Please design the piston rod of a compact air cylinder, 20,000 a year.

Datum: the body's front face, with the rod fully out. It then moves 10.2 mm inward.

- The guide has a 16 mm bore, from 0.7 to 14.4 mm behind the datum. It holds a nitrile lip seal, 15.5 mm free bore, at 5.2 to 9.4 mm. Guide and seal are slid on over the rod's tip.
- The piston's front face lies 15 mm behind the datum. It has a 16 mm socket 6 mm deep, then a 12 mm hole to its rear face, 12.7 mm from the front. The hole widens to 14 mm over its last 2 mm. The joint must be airtight, and nothing may stand out behind it.
- The customer screws fittings onto M14 x 1.5 and needs to hold the rod with a spanner, even when it is in. The tip may reach 45 mm ahead.

Loads: 804 N push, 603 N pull, end blows of up to 3.5 kN, and 10 N sideways at the tip.

The seal needs a hard, smooth surface, so the rod is C45, turned, ground, hard chromed and polished. It measures 15.92 mm before plating, to finish at 16 f8.

The tip stands 38.7 mm ahead: 20.5 mm of thread, 3 mm for a neck 13 mm across, 5 mm for the flats, and the travel. The flats are 13.85 mm across for a 14 mm spanner, and stay ahead of the body when the rod is in.

The lip seal has to pass all this during assembly. The neck therefore rises to full diameter at 30°, and each flat runs out in a 30° ramp. This ramp starts at the flat itself and is 1.8 mm long. Starting it on a square step 0.3 mm high would shorten it to 1.3 mm. In the middle of the flat such a step lies 0.5 mm under the seal's free lip, but at the flat's two sides it comes up to the rod's surface, 0.2 mm above the free lip, and can nick it.

At the piston, a shoulder takes the push. Behind it a 12.03 mm tenon is a tight fit in the 12 mm hole. Its end is drilled to 9 mm diameter, which leaves a 1.5 mm lip that a punch opens to 14 mm. The flare bears on 41 mm², so even the whole 3.5 kN makes only 85 MPa. A nut would stand out behind the piston.

CAD program (CadQuery, mm):

```python
"""Rod. With the hollow end of its tenon flared into the piston, or still straight.

z = 0 is the tip, 38.7 mm ahead of the body's front face with the rod out; z points toward the piston.
"""

from math import radians, tan
import cadquery as cq

STROKE = 10
TRAVEL = STROKE + 0.2  # from stop to stop, so that the stroke stays within +1/0
EDGE = 0.3  # chamfer on turned edges
LEAD_ANGLE = 30  # of every lead-in that a seal passes
LEAD_SLOPE = tan(radians(LEAD_ANGLE))
BODY_L = 33 + STROKE
RING_T = 1.5
RING_AT = 2.5
COLLAR_AT = RING_AT + RING_T  # the flange of the guide (collar) lies behind its retaining ring; its front end reaches out through the ring
PLATE_AT = BODY_L - 4.5
BUMPER_T = 1.8
BUMPER_PROUD = 0.6  # the plastic end stop keeps the piston this far from the guide
HUB_L = BUMPER_T - BUMPER_PROUD
ROD_BORE = 16
SPIGOT_END = 9.2
COLLAR_L = SPIGOT_END + HUB_L
PISTON_AT = COLLAR_AT + COLLAR_L + BUMPER_PROUD  # rod out
PISTON_L = PLATE_AT - PISTON_AT - TRAVEL - BUMPER_PROUD
SOCKET_DEPTH, TENON_HOLE = 6, 12  # the rod's shoulder seats in the socket
FLARE_D, FLARE_L = 14, 2
ROD_D = ROD_BORE - 0.08  # 16 f8 over the chrome
ROD_OUT = 28.5 + TRAVEL  # tip ahead of the body, rod out
THREAD_D = 14
THREAD_L = 20.5
TIP_CHAMFER = 1.2
NECK_D, ROD_END_L = 13, 23.5
THREAD_RUN_OUT = (THREAD_D - NECK_D) / 2 / LEAD_SLOPE
ROD_LEAD = (ROD_D - NECK_D) / 2 / LEAD_SLOPE
FLATS_AF, FLATS_L = 14 - 0.15, 5  # for a 14 mm spanner, ISO 691
FLATS_END = ROD_END_L + FLATS_L  # from here each flat runs out in a lead-in, without a step that could nick the rod seal
SHOULDER_AT = ROD_OUT + PISTON_AT + SOCKET_DEPTH
ROD_L = ROD_OUT + PISTON_AT + PISTON_L
TENON_D = TENON_HOLE + 0.03  # an airtight press fit
TENON_PROUD = 0.2  # metal for the flare
HOLLOW_D, HOLLOW_DEPTH, HOLLOW_POINT = 9, 2.5, 140  # drilled in the tenon's end, which leaves a thin lip to flare
HOLLOW_TIP_AT = ROD_L - HOLLOW_DEPTH - HOLLOW_D / 2 / tan(radians(HOLLOW_POINT / 2))


def half_section(profile):
    """The outline that a list of (diameter, z) encloses, beside the axis."""
    return cq.Workplane("XZ").polyline([(d / 2, z) for d, z in profile]).close()


flared = True

if flared:
    root = ROD_L - FLARE_L
    lip = [(TENON_D, root), (FLARE_D, ROD_L), (HOLLOW_D + FLARE_D - TENON_D, ROD_L), (HOLLOW_D, root)]
else:
    end = ROD_L + TENON_PROUD
    lip = [(TENON_D, end - EDGE), (TENON_D - 2 * EDGE, end), (HOLLOW_D, end)]
tenon = [(TENON_D, SHOULDER_AT), *lip, (HOLLOW_D, ROD_L - HOLLOW_DEPTH), (0, HOLLOW_TIP_AT)]
flat = half_section([(FLATS_AF, ROD_END_L), (FLATS_AF, FLATS_END),
                     (ROD_BORE, FLATS_END + (ROD_BORE - FLATS_AF) / 2 / LEAD_SLOPE),
                     (ROD_BORE, ROD_END_L)]).extrude(ROD_D / 2, both=True)
rod = half_section([(0, 0), (THREAD_D - 2 * TIP_CHAMFER, 0), (THREAD_D, TIP_CHAMFER),
                    (THREAD_D, THREAD_L), (NECK_D, THREAD_L + THREAD_RUN_OUT),
                    (NECK_D, ROD_END_L), (ROD_D, ROD_END_L + ROD_LEAD),
                    (ROD_D, SHOULDER_AT - EDGE), (ROD_D - 2 * EDGE, SHOULDER_AT),
                    *tenon]).revolve(360, (0, 0, 0), (0, 1, 0))
for turn in (0, 180):
    rod = rod.cut(flat.rotate((0, 0, 0), (0, 0, 1), turn))

result = rod
```
